- Carries the disc-shaped winding of a generator on its fixed shaft. One per machine, 2,000 a year.
- Datum: the shaft's collar, z = 0, upward. Angles from the lead slot.
- Shaft: seat 40, collar 45 below, circlip at z = 23. A key 8 × 7 × 18 stands at 180°, centred at z = 11.5 and 4 deep in the shaft.
- Winding disc: bore 54, opened to 54.8 over its lowest 0.5 mm to clear a corner radius, 12 thick, its underside at z = 6. A 4 mm ring clamps it from above with three M4 screws on a 64 circle, at 60, 180 and 300°.
- Three leads in sleeves pass from the disc into the shaft's slot at 0°, which is 12 wide and spans z = 1 to 19.
- Screw heads turn round it at a radius of 40.
- Braking torque: 70 N m. The winding gets hot.

The job is to turn 70 N m into a force on one key. At the key's exposed side, 21.5 mm from the axis, that is 3.3 kN. Over 10 mm of straight length and 3 mm of height it makes about 110 MPa, which 6061-T6 bears with half its strength to spare.

The hub is turned from bar: a flange 74 mm across and 6 thick, then a spigot of 53.8 mm for the disc. The flange leaves 3 mm to the turning screw heads. The full height is 23 mm, so collar and circlip hold it without a spacer.

A slot 14 mm wide is milled from the bore out to 28 mm. That is beyond the spigot's 26.9 mm, so the spigot's side is open over its whole height and the leads can lie in place while the hub slides onto the shaft. The keyway is broached opposite, and the flange is tapped for the three screws.

CAD program (CadQuery, mm):

```python
"""Stator hub."""

import cadquery as cq

PILOT_PLAY = 0.1
TOOL_R = 0.4  # in the inside corners of turned faces
HUB_SEAT_D = 40
KEY_W = 8
KEY_IN_HUB = 3.3
STATOR_BORE = 54
STATOR_T = 12
HUB_D, HUB_FLANGE_T, CLAMP_T = 74, 6, 4
STATOR_SCREWS = dict(radius=32, count=3, first=60, d=4)  # first: the angle of the first bolt; d is the bolt's
HUB_SLOT_L, HUB_SLOT_W, HUB_SLOT_R = 28, 14, 3.5  # way for the leads
HUB_H = HUB_FLANGE_T + STATOR_T + CLAMP_T + 1

spigot = STATOR_BORE - 2 * PILOT_PLAY
hub = (
    cq.Workplane("XZ")
    .polyline([
        (HUB_SEAT_D / 2, 0.5),
        (HUB_SEAT_D / 2 + 0.5, 0),
        (HUB_D / 2, 0),
        (HUB_D / 2, HUB_FLANGE_T),
        (spigot / 2, HUB_FLANGE_T),
        (spigot / 2, HUB_H - 0.5),
        (spigot / 2 - 0.5, HUB_H),
        (HUB_SEAT_D / 2, HUB_H),
    ])
    .close()
    .revolve(360, (0, 0, 0), (0, 1, 0))
)
# the corner between spigot and flange, then the rims of the flange
hub = hub.edges("%CIRCLE").edges(cq.selectors.RadiusNthSelector(-2)).edges("<Z").fillet(TOOL_R)
hub = hub.edges("%CIRCLE").edges(cq.selectors.RadiusNthSelector(-1)).fillet(0.5)

keyway = (
    cq.Workplane("XY")
    .box(HUB_SEAT_D / 2 + KEY_IN_HUB, KEY_W, HUB_H, centered=(False, True, False))
    .translate((-(HUB_SEAT_D / 2 + KEY_IN_HUB), 0, 0))
)
slot = (
    cq.Workplane("XY")
    .box(HUB_SLOT_L, HUB_SLOT_W, HUB_H, centered=(False, True, False))
    .edges("|Z")
    .fillet(HUB_SLOT_R)
)
screw_holes = (
    cq.Workplane("XY")
    .polarArray(STATOR_SCREWS["radius"], STATOR_SCREWS["first"], 360, STATOR_SCREWS["count"])
    .circle(STATOR_SCREWS["d"] / 2)
    .extrude(HUB_FLANGE_T)
)

result = hub.cut(keyway).cut(slot).cut(screw_holes)
```
